The toy's two drive wheels sit in a turret that spins freely under it. We need the turret's underside: it closes the gear room, keeps the axle in when the toy is lifted, and catches the toy if it leans.

Datum: turret axis at floor level, x along the axle, mm.

- Turret body: ends at z 8, a box 10.6 x 9.5 inside with 1.3 walls. Screw bosses, 4.8 diameter, stand at y ±9.2 for 2.3 x 8 screws with heads 4.4 wide and 1.9 high.
- Axle: 2 diameter at z 8, carrying a gear of 8 diameter inside the box.
- Wheels: 16 diameter, 4 wide, centred at x ±10.
- The toy's skirt passes overhead: outside radius 15, stay below z 5.5. Keep at least 2 off the floor.

Leaning puts up to 1.8 N on the edge; a fall brings 1.5 J. 200,000 a year.

I make it a disc with a shallow box on top, in one ABS moulding. The disc is 44 mm across, wide enough to catch a lean well outside the wheels. It lies between z 2.4 and 4.4, which keeps it off the floor and under the skirt. Two slots, 5 x 15.2 mm, let the wheels through. At the disc's top a wheel is 14.3 mm long, so it clears by over 0.4 mm at each end.

The box rises to z 8 and meets the turret body's walls. Its floor is at z 3.6, 0.4 mm below the gear, and leaves 1.2 mm of material. Half bores of 2.15 mm in its end walls close round the axle. The toy's weight presses the axle up into the turret body, so plain ABS is enough here.

The screws sit in 5 mm wells with 1.6 mm floors, and their heads can't scratch the floor.

CAD program (build123d, mm):

```python
"""Turret cover."""

import math
from build123d import *

CLEAR_D = 2.6
WELL_D = 5
WELL_WALL = 1.2
WELL_FLOOR = 1.6
DRAFT = 0.6
RUN_BORE = 2.15
WHEEL_D = 16
WHEEL_WIDTH = 4
WHEEL_TRACK = 20
AXLE_Z = WHEEL_D / 2
DISC_D = 44
DISC_Z = 2.4
DISC_T = 2
TURRET_ROOM = (5.3, 4.75)
TURRET_WALL = 1.3
TURRET_SCREW_Y = 9.2


def rod(start, end, diameter, draft=0.0):
    length = (end - start).length
    at = Plane(start, z_dir=end - start)
    if not draft:
        return Solid.make_cylinder(diameter / 2, length, at)
    return Solid.make_cone(diameter / 2, diameter / 2 + length * math.tan(math.radians(draft)), length, at)


def z_rod(x, y, diameter, z0, z1, draft=0.0):
    return rod(Vector(x, y, z0), Vector(x, y, z1), diameter, draft)


def block(us, vs, levels, draft, radius, place):
    (u0, u1), (v0, v1), rise = sorted(us), sorted(vs), place(0, 0, levels[1] - levels[0])
    wires = [Wire.make_polygon([place(u, v, level) for u, v in ((u0 - g, v0 - g), (u1 + g, v0 - g), (u1 + g, v1 + g), (u0 - g, v1 + g))])
             for level, g in zip(levels, (0, rise.length * math.tan(math.radians(draft))))]
    solid = Solid.make_loft(wires, ruled=True) if draft else Solid.extrude(Face(wires[0]), rise)
    return solid.fillet(radius, [e for e in solid.edges() if abs((e @ 1 - e @ 0).dot(rise)) > 1e-6]) if radius else solid


def z_block(xs, ys, zs, draft=0.0, radius=0.0):
    return block(xs, ys, zs, draft, radius, Vector)


def span(middle, half):
    return middle - half, middle + half


TURRET_SCREWS = ((0, -TURRET_SCREW_Y), (0, TURRET_SCREW_Y))


def axle_seat():
    return rod(Vector(-8, 0, AXLE_Z), Vector(8, 0, AXLE_Z), RUN_BORE)


def turret_box(grow, levels, draft, radius):
    """The room of the bevel gears, or the walls round it."""
    return z_block(*(span(0, half + grow) for half in TURRET_ROOM), levels, draft, radius)


top = DISC_Z + DISC_T
with BuildPart() as cover:
    with BuildSketch(Plane.XY.offset(DISC_Z)):
        Circle(DISC_D / 2)
        with GridLocations(WHEEL_TRACK, 0, 2, 1):
            RectangleRounded(WHEEL_WIDTH + 1, WHEEL_D - 0.8, 0.6, mode=Mode.SUBTRACT)
    extrude(amount=DISC_T)
    add([turret_box(TURRET_WALL, (AXLE_Z, top), DRAFT, 1.5), *(z_rod(x, y, WELL_D + 2 * WELL_WALL, AXLE_Z, top, DRAFT) for x, y in TURRET_SCREWS)])
    add([turret_box(0.05, (AXLE_Z, DISC_Z + 1.2), -DRAFT, 0.5), axle_seat()], mode=Mode.SUBTRACT)
    add([z_rod(x, y, WELL_D, AXLE_Z - WELL_FLOOR, DISC_Z, DRAFT).fuse(z_rod(x, y, CLEAR_D, DISC_Z + 1, AXLE_Z)) for x, y in TURRET_SCREWS], mode=Mode.SUBTRACT)

result = cover.part
```
